- Rim of a joint actuator. It ties the motor's cage to the rear cover and takes the bracket's bolts.
- Datum: axis, output face z = 0, angles from x.
- Aluminium cage skirt: 51.7 mm diameter, permanent joint. It has blind 1.6 mm holes at −55.5, 42, 124.5° and a slot for a 1.5 mm pin at 19.2°, all at z 7.4.
- Spacer ring rests on z 9.8. Rear cover lies at z 4.2; M1.6 screws at r 28.8: −180, −144, −95, −18, 34, 93, 140°. Its tabs rise to z 5.7 within −115/−70 and 68/112°, and to z 5.8 within −44/2 and 164/215°.
- Bracket bolts: M2.5 from below, r 28.2: −123, −49, 57, 131°.
- Guard posts: 2.2 mm shanks, r 28.7: −61, 119°; 3.4 × 2.5 mm shanks, r 28.45: −8, 170°. M2 screws pass at −131, 49°, r 28.7.
- Lead clip at 79°: 12.2 mm wide, two M1.6 screws 8.4 apart, z 7.4.
- 840 N pull, 7.5 N m, and 18 W of heat from the cage. 1,500 yearly.

The joint to the cage must be permanent and pass heat, so the flange is shrunk on. Its bore is 0.045 mm under the skirt on the radius, and a rise of 0.045/(25.8 × 23e-6) = 76 K just clears it. 6061 expands like the aluminium cage, so the grip stays when the motor is warm.

A turned ring 5.6 mm thick gives the bracket bolts 4.2 mm of blind thread. The pull is 840/4 = 210 N a bolt. Walls beside these threads are 1.1 mm inside and at least 1.4 mm outside. The thinnest of them, 0.7 mm, stands between the threads at −49 and 131° and the dog-point screws' threads next to them. The same screws' threads come nearer still to the guard posts' holes at −61 and 119°: 28.7 × sin 5.5° − 2.35 = 0.4 mm, so the screws must be in place when the posts are pressed in.

The rim is milled to 30.9 mm radius between four pads at 32.1 mm. A flat at 30.2 mm seats the lead clip. Four notches underneath clear the cover's tabs by 0.2 mm, at each end and above. Under roofs level with the tab tops, at z 5.7 and 5.8, a tab a few hundredths too high would hold the cover off its seat at z 4.2. So the roofs lie at z 5.9 and 6.0: tab and notch may each be 0.1 mm out, and the cover still seats. The lead clip's threads begin at 7.4 − 0.8 = z 6.6, which leaves 0.7 mm under them. Four of the seven cover screws, at −180, −95, −18 and 93°, pull through the tabs and bend the cover across the gap. The cover screws are therefore tightened to only 0.05 N m, about 0.05/(0.2 × 0.0016) = 156 N each, and held by thread locker. Taken as a beam over the longest notch, 26 mm, with about 15 mm⁴ for its rim and floor together, the aluminium cover then bends by 156 × 26³/(48 × 71,000 × 15) = 0.05 mm. Three radial M2.5 threads take dog-point screws into the cage's blind holes, and a 1.5 mm hole takes the pin that clocks the two.

The part in build123d (millimetres):

```python
"""Large base flange."""

from math import acos, cos, degrees, radians, sin
from build123d import *

SHRINK = 0.045
SEAT = 0.002  # in the output bearings' inner rings, js5: thin rings bear no more
CLOSE = 0.01  # slid in by hand: the bearings' outer rings, the planet pins' free ends, the carrier's tenons, the rotor's journal
SLIP = 0.02  # slid on or bonded
STATOR_GAP = 0.05  # bonded in the cage's bore, which closes as the flange is shrunk on
EDGE, LEAD_IN = 0.2, 0.3
ROOM = 0.3  # between what turns and what stands
STACK_LEDGE = 0.45
KEY_PIN = (1.5, 5.0)
PAD_ROOT, RIM_EDGE, RUN_OUT = 2.4, 0.15, 20.8  # radius in which a pad rises from the rim; the rim's broken edge; length of a flat
TAB_GAP = 0.2  # at the tabs' ends and over their tops
FLOOR = 1.5
SPACER_D = 4.3
SPACER_H = 2.5
POSTS = {"Threaded post": ([(SPACER_D, SPACER_H), (3.8, 2.0)], (2.2, 4.0), 2.5, 3.0),
         "Side post": ([(3.8, 2.3)], (3.4, 2.5), 2.5, None),
         "Screw bush": ([(SPACER_D, 2.0)], (3.0, 1.0), 2.0, None)}
M2_CLEAR = 2.2
SIDE_SCREW_D = 2.5
SIDE_SINK = 3.0
MOUNT_THREAD = 2.5
MOUNT_DEPTH = 4.2
MOUNT_R = 28.2
LAMINATION = 0.35
SHOE = 0.5
EPOXY, ENAMEL = 0.08, 0.025  # the slot coat; the wire's enamel, on its diameter
WIRE_GAP = 0.02
RIM_WIDTH = 0.8
MAGNET_SHARE = 0.9
MAGNET_OVERHANG = 0.3
BACK_IRON = 1.0
IRON_LIP = 0.5
MAGNET_TAIL = 0.8  # the magnets reach past the back iron's end, down to the Hall sensors
MODULE = 0.3
TIP_RELIEF = 0.06  # keeps the ring's tips out of the planets' root fillets
PLANETS, PLANET_WIDTH, PLANET_PLAY = 3, 5.0, 0.05
PIN_GRIP = 1.6
SHIM = 0.2
SHOULDER, PRELOAD_SHIM, PLATE = 0.6, 0.3, 3.5
TENON = 1.0
RING_FLANGE = 1.3
SUN_BEARING = (3, 6, 2.5)
ET2216, ET2520 = (16, 22, 4), (20, 25, 4)
HUB_WALL = 0.7
ROTOR_COVER = 0.3
BOARD = 0.6
LEAD_SLOT = (4.8, 1.6)
CLIP = (12.2, 4.0, 3.0)
CLIP_SCREW_PITCH = 8.4


class Unit:
    """What follows from a size's own numbers."""

    def __init__(self):
        self.home = Location((*self.at, 0))
        # Levels, from the rear cover's floor up
        self.floor_top = self.belly_z + FLOOR
        self.ring_z = self.floor_top - BOARD
        self.ring_flange_top = self.ring_z + RING_FLANGE
        self.lower_bearing_z = self.ring_z + 0.2
        self.shim_z = self.lower_bearing_z + self.bearing[2]
        self.carrier_z = self.shim_z + PRELOAD_SHIM
        self.planet_z = self.carrier_z + SHIM + PLANET_PLAY
        self.plate_z = self.planet_z + PLANET_WIDTH + PLANET_PLAY + SHIM
        self.plate_top, self.tenon_top = self.plate_z + PLATE, self.plate_z + TENON
        self.ring_top = self.plate_z + self.bearing[2]
        self.pin_z = self.carrier_z - PIN_GRIP
        self.sun_bearing_z = self.carrier_z - SUN_BEARING[2]
        self.rotor_bearing_z = self.plate_z + 0.4
        self.hub_z = self.ring_top + SHOULDER + ROOM
        self.hub_floor = self.plate_top + ROOM + HUB_WALL
        self.sun_z, self.sun_top = self.sun_bearing_z + 0.1, self.hub_floor - 0.1
        self.iron_top = self.deck - ROTOR_COVER
        self.magnet_z = self.ring_flange_top + ROOM
        self.iron_z = self.magnet_z + MAGNET_TAIL
        self.stack_z = self.iron_z + MAGNET_OVERHANG
        self.stack_top = self.stack_z + self.laminations * LAMINATION
        self.magnet_top = self.stack_top + MAGNET_OVERHANG
        self.cage_bottom = min(self.stack_z - 0.6, self.flange_z - 0.7)
        self.lead_z = self.stack_top + LEAD_SLOT[1] / 2 + 0.8
        # Radii, from the gears out
        self.sun, self.planet, self.ring = self.teeth
        self.pin_r = MODULE * (self.sun + self.planet) / 2
        self.sun_tip, self.planet_tip = tip_radius(self.sun, self.shift), tip_radius(self.planet, -self.shift)
        self.planet_room = self.planet_tip + 0.2
        self.ring_bore_r = MODULE * (self.ring / 2 - 1 - self.shift) + TIP_RELIEF
        self.spigot_r = self.bearing[0] / 2 + SEAT
        self.shoulder_r = self.bearing[0] / 2 + SHOULDER
        self.pillar_r, self.pillar_inner_r = self.bearing[0] / 2 - 0.1, self.pin_r * 0.6
        self.tenon_r = self.socket_d / 2 - CLOSE
        self.board_r = self.ring_r + 0.1
        self.magnet_r = self.stator_r - self.air_gap
        self.iron_r = self.magnet_r - self.magnet - SLIP
        self.iron_bore_r = self.iron_r - BACK_IRON
        self.lip_r = self.iron_bore_r - IRON_LIP
        self.cover_screw_r = (self.hub_r + 0.05 + self.head_r) / 2
        self.shoe_r = self.stator_r + SHOE
        self.rim_r = self.slot_r + RIM_WIDTH
        self.yoke_r = self.cage_bore_r - STATOR_GAP
        self.ledge_r = self.cage_bore_r - STACK_LEDGE
        self.cover_r = self.flange_r + self.cover_proud
        self.flat_r = rim_radius(self, self.rear) - 0.7  # seat of the lead clip
        # A coil: its two layers' distances from the tooth's middle, and the level at which its half-round heads begin
        self.wire_pitch = self.wire + ENAMEL
        self.layers = [self.tooth / 2 + EPOXY + self.wire_pitch / 2 + k * (self.wire + WIRE_GAP) for k in range(2)]
        self.coil_half = self.layers[1] + self.wire / 2
        self.head_z = self.coil_top - self.coil_half
        # Angles
        self.slots = len(self.winding)
        self.slot_pitch = 360 / self.slots
        self.tooth_angles = around(self.slots, self.tooth_angle)
        self.key_angle = self.tooth_angles[self.key_tooth]
        self.lead_slot = self.tooth_angles[self.lead_tooth] + self.slot_pitch / 2  # the stator's slot behind the leads' way out
        self.thermistor_slot = self.lead_slot - 2 * self.slot_pitch
        self.magnet_arc = MAGNET_SHARE * 360 / self.poles
        meshes = self.sun + self.ring  # a planet fits in at so many places round the sun
        self.planet_angles = [self.hub_angle + round(k * meshes / PLANETS) * 360 / meshes for k in range(PLANETS)]
        self.pillar_angles = [(a + b) / 2 for a, b in zip(self.planet_angles, [*self.planet_angles[1:], self.hub_angle + 360])]


def around(count, first=0):
    return [first + k * 360 / count for k in range(count)]


def polar(r, angle):
    return r * cos(radians(angle)), r * sin(radians(angle))


def tip_radius(teeth, shift):
    return MODULE * (teeth / 2 + 1 + shift)


def rim_radius(s, angle):
    return s.pad_r if any((angle - start) % 360 < end - start for start, end in s.pads) else s.flange_r


class Large(Unit):
    name, at, length, grams = "Large", (39.8, 0), 22.5, 190
    rated, peak, no_load_rpm = 2.5, 7.5, 320
    # Base: pads, tabs and feet run from one angle to another, tabs and feet to a level
    flange_r, pad_r, cover_proud, foot_r = 30.9, 32.1, 0.1, 29.2
    cover_z, flange_z, flange_top = 3.2, 4.2, 9.8
    pads, cover_pads, run_outs = [(-141, -122), (-67, -50), (39, 58), (113, 130)], [], ()
    tabs = [(-115, -87, 5.7), (-87, -70, 4.7), (-44, 2, 5.8), (68, 112, 5.7), (164, 198, 5.8), (198, 215, 4.7)]
    feet = [(-115, -109, 1.7), (-28, -22, 1.7), (97, 103, 1.7), (150, 156, 1.7)]
    post_r, posts, threaded_posts, bushes = 28.7, (-131, 49), (-61, 119), (-131, 49)
    side_post_r, side_posts, studs = 28.45, (-8, 170), (-73, 107)
    hole_r, cover_screws, m3_holes = 28.8, (-180, -144, -95, -18, 34, 93, 140), ()
    mounts = (-123, -49, 57, 131)
    side_screws, side_screw_z, side_screw_l = (-55.5, 42, 124.5), 7.4, 6
    belly_r, belly_z, belly_edge = 25.8, 1.7, 0
    # Cage and orange ring. Windows are (angle, width), each with its like opposite; the leads leave in place of one
    cage_r, cage_bore_r, cage_z, cage_top, orange_r, orange_hole, seam = 26.25, 23.55, 12.5, 20.9, 26.5, None, None
    skirt_r, register_r = 25.85, 24.45
    bore_edge = EDGE
    windows = [(-101, 7.6), (-80, 7.8), (-56, 5.8), (-41, 4.7), (-25.5, 6.0), (-9, 5.4), (10, 8.4), (30, 5.6), (44, 3.5), (59, 6.8)]
    window_z, window_top, stepped, rear, vents, vent_z = 13.3, 18.7, (-80,), 79, (-68.5, 111.5), 19.6
    top_holes = (-172, -153, -128, -109, -90, -72, -50, -28, -5, 11, 32, 53, 72, 91, 108, 131, 142, 153, 171)
    top_hole_d, spot_holes, top_pockets, top_notches = 1.6, (), (22,), (-18,)
    # Hub
    hub_r, hub_bore_r, hub_circle, hub_angle, pilot_ring_h = 13.8, 6.7, 20, -92, 1.7
    deck, head_r, cover_screw_angle, cover_seam = 20.3, 15.7, -88, -96
    # Stator
    tooth_angle, stator_r, slot_r, coil_top, wire, turns = -96.5, 16.1, 22.25, 20.2, 0.5, 20
    winding, parallel = "AaAaACcCcCBbBbaAaAacCcCBbBbB", {2: 16}  # lower case: connected the other way round
    laminations, tooth, slot_mouth, key_tooth, lead_tooth = 27, 1.4, 1.2, 9, 13
    # Rotor and gears
    poles, air_gap, magnet = 30, 0.25, 1.05
    teeth, shift, bearing = (11, 33, 77), 0.4, ET2520
    ring_r, ring_screw_r, ring_flange_r = 13.55, 15.0, 16.3
    pillar_screw_r, pillar_thread, socket_d = 7.9, 2.0, 3.0
    output_circle, output_thread, output_depth = 15, 2.5, 5.0


class Small(Unit):
    name, at, length, grams = "Small", (-23.9, -3), 20.5, 140
    rated, peak, no_load_rpm = 1.8, 5.5, 330
    # Base
    flange_r, pad_r, cover_proud, foot_r = 26.5, 27.4, 0.1, 26.6
    cover_z, flange_z, flange_top = 3.8, 4.6, 9.3
    pads = cover_pads = [(-76, 266)]
    run_outs = (-91,)  # a flat by which the rim runs smoothly into its one relief
    tabs = [(-142.5, -129, 6.7), (-98.5, -96, 6.3), (-96, -77, 5.5), (-40, -23, 6.4), (60, 77, 6.4), (185, 197, 6.4)]
    feet = [(-142.5, -139.5, 3.2), (-40, -34, 2.2), (60, 68, 2.2), (142, 150, 2.2)]
    post_r, posts, threaded_posts, bushes = 25.35, (-65, -12, 52, 135), (), ()
    side_post_r, side_posts, studs = None, (), ()
    hole_r, cover_screws, m3_holes = 25.0, (-139, -44, 15, 82, 157), (-110, 40, 179)
    mounts = ()
    side_screws, side_screw_z, side_screw_l = (-120, 31, 124), 7.1, 5
    belly_r, belly_z, belly_edge = 22.2, 0.2, 1.3
    # Cage and orange ring
    cage_r, cage_bore_r, cage_z, cage_top, orange_r, orange_hole, seam = 23.0, 20.7, 11.7, 18.5, 23.15, (-126.5, 1.0), (-126, -1.6)
    skirt_r, register_r = 22.7, 21.3
    bore_edge = LEAD_IN
    windows = [(-102, 7.6), (-80, 6.0), (-57, 4.4), (-45, 1.8), (-32, 5.6), (-1, 8.2), (21.5, 3.4), (38, 5.0), (54, 2.4)]
    window_z, window_top, stepped, rear, vents, vent_z = 12.3, 16.6, (), 100, (-67, 113), 17.5
    top_holes = (-170, -151, -119, -106, -71, -46, -24, -4, 14, 30, 40, 59, 79, 101, 153, 171)
    top_hole_d, spot_holes, top_pockets, top_notches = 1.4, (-89, 123), (-37, 133), (140,)
    # Hub
    hub_r, hub_bore_r, hub_circle, hub_angle, pilot_ring_h = 12.05, 5.95, 17.2, -90, 1.5
    deck, head_r, cover_screw_angle, cover_seam = 18.4, 13.9, -80, None
    # Stator
    tooth_angle, stator_r, slot_r, coil_top, wire, turns = -87, 14.3, 19.7, 18.1, 0.45, 19
    winding, parallel = "AaAacCcCcbBbBAaAacCcCBbBbB", {5: 18, 11: 24}
    laminations, tooth, slot_mouth, key_tooth, lead_tooth = 28, 1.5, 1.1, 8, 13
    # Rotor and gears
    poles, air_gap, magnet = 28, 0.2, 1.1
    teeth, shift, bearing = (14, 28, 70), 0.2, ET2216
    ring_r, ring_screw_r, ring_flange_r = 11.8, 13.2, 14.5
    pillar_screw_r, pillar_thread, socket_d = 6.2, 1.6, 2.5
    output_circle, output_thread, output_depth = 12, 2.0, 4.0


LARGE, SMALL = SIZES = Large(), Small()
BOTTOM = (Align.CENTER, Align.CENTER, Align.MIN)


def corners(section):
    """A section's points, with each chamfer opened into two."""
    points = []
    for before, here, after in zip(section[-1:] + section[:-1], section, section[1:] + section[:1]):
        at = Vector(*here[:2])
        ends = [at + (Vector(*p[:2]) - at).normalized() * here[2] for p in (before, after)] if len(here) > 2 else [at]
        points += [(p.X, p.Y) for p in ends]
    return points


def half_section(section):
    with BuildSketch(Plane.XZ) as sketch:
        Polygon(*corners(section), align=None)
    return sketch.sketch


def sector(inner, outer, start, end, z):
    with BuildSketch(Plane.XY.offset(z)) as sketch:
        with BuildLine():
            CenterArc((0, 0), inner, start, end - start)
            CenterArc((0, 0), outer, start, end - start)
            Line(polar(inner, start), polar(outer, start))
            Line(polar(inner, end), polar(outer, end))
        make_face()
    return sketch.sketch


def facing(angle, r, z):
    """A plane that looks outward from the axis; its x runs counter-clockwise and its y up."""
    return Plane((*polar(r, angle), z), x_dir=(*polar(1, angle + 90), 0), z_dir=(*polar(1, angle), 0))


def on_circle(r, angles, z):
    return [(*polar(r, angle), z) for angle in angles]


def from_underneath(places):
    return [Location(place, (180, 0, 0)) for place in places]


def reliefs(s, r, pads):
    """Arcs (radius, from, to) along which a circle of PAD_ROOT runs to leave the rim at r between the pads."""
    path = r + PAD_ROOT
    lead = degrees(acos((path**2 + s.pad_r**2 - PAD_ROOT**2) / (2 * path * s.pad_r)))
    arcs = [(a[1], b[0] + 360 * (b[0] < a[1])) for a, b in zip(pads, pads[1:] + pads[:1])]
    return [(path, min(start + lead, (start + end) / 2 - 0.1), max(end - lead, (start + end) / 2 + 0.1)) for start, end in arcs]


def rim_scrap(s, r, pads):
    """What is cut off a round blank: the reliefs, the run-outs, and the flat for the lead clip."""
    with BuildSketch() as sketch:
        for path, start, end in reliefs(s, r, pads):
            SlotArc(Edge.make_circle(path, start_angle=start, end_angle=end), 2 * PAD_ROOT)
        for flat, angle, length in [(s.flat_r, s.rear, CLIP[0] + 4), *((r - 0.05, angle, RUN_OUT) for angle in s.run_outs)]:
            with PolarLocations(flat + PAD_ROOT, 1, angle):
                Rectangle(2 * PAD_ROOT, length)
    return sketch.sketch


def notches(s):
    """The flange's notches (from, to, roof), one over each run of the rear cover's tabs."""
    runs = []
    for start, end, top in s.tabs:
        runs.append((runs.pop()[0], end, roof) if runs and runs[-1][1] == start else (start, end, roof := top))
    gap = degrees(TAB_GAP / s.flange_r)
    return [(start - gap, end + gap, roof + TAB_GAP) for start, end, roof in runs]


def clip_screw_planes(s, r):
    return [facing(s.rear, r, s.side_screw_z).location * Pos(x, 0) for x in (-CLIP_SCREW_PITCH / 2, CLIP_SCREW_PITCH / 2)]


def base_flange_section(s):
    return [(s.skirt_r - SHRINK, s.flange_top, EDGE), (s.pad_r, s.flange_top), (s.pad_r, s.flange_z), (s.skirt_r - SHRINK, s.flange_z)]


def flange_threads(s):
    """(thread, places) of the through threads: the cover's screws, and the small size's mounting holes."""
    return [(thread, on_circle(s.hole_r, angles, s.flange_top)) for thread, angles in ((1.6, s.cover_screws), (3.0, s.m3_holes)) if angles]


def flange_holes(s):
    """Plain holes for the screws in the spacers, and for the threaded posts' shanks."""
    return on_circle(s.post_r, s.posts + s.threaded_posts, s.flange_top)


def side_post_seat():
    """Diameter and depth of the hole for a side post's shank."""
    d, length = POSTS["Side post"][1]
    return d, length + 0.5


L = LARGE
s = L

with BuildPart() as flange:
    revolve(half_section(base_flange_section(s)), Axis.Z)
    extrude(rim_scrap(s, s.flange_r, s.pads), s.length, mode=Mode.SUBTRACT)
    chamfer(flange.faces().sort_by(Axis.Z)[-1].outer_wire().edges(), RIM_EDGE)
    for start, end, roof in notches(s):
        extrude(sector(s.cage_bore_r, s.pad_r + 1, start, end, 0), roof, (0, 0, 1), mode=Mode.SUBTRACT)
    with Locations(flange_holes(s)):
        Hole(M2_CLEAR / 2)
    for place in on_circle(s.side_post_r, s.side_posts, s.flange_top):
        with Locations(place):
            Hole(side_post_seat()[0] / 2, side_post_seat()[1])
    for place in from_underneath(on_circle(MOUNT_R, s.mounts, s.flange_z)):
        with Locations(place):
            Hole(MOUNT_THREAD / 2, MOUNT_DEPTH)
    for thread, places in flange_threads(s):
        with Locations(places):
            CounterSinkHole(thread / 2, thread / 2 + 0.15, counter_sink_angle=90)
    with Locations([facing(angle, rim_radius(s, angle), s.side_screw_z) for angle in s.side_screws]):
        CounterSinkHole(SIDE_SCREW_D / 2, SIDE_SINK / 2, s.pad_r - s.cage_bore_r, 90)
    with Locations(facing(s.key_angle, s.pad_r, s.side_screw_z)):
        Hole(KEY_PIN[0] / 2, s.pad_r - s.cage_bore_r)
    with Locations(clip_screw_planes(s, s.cage_bore_r)):  # M1.6
        Cylinder(0.8, s.pad_r, align=BOTTOM, mode=Mode.SUBTRACT)

result = flange.part
```
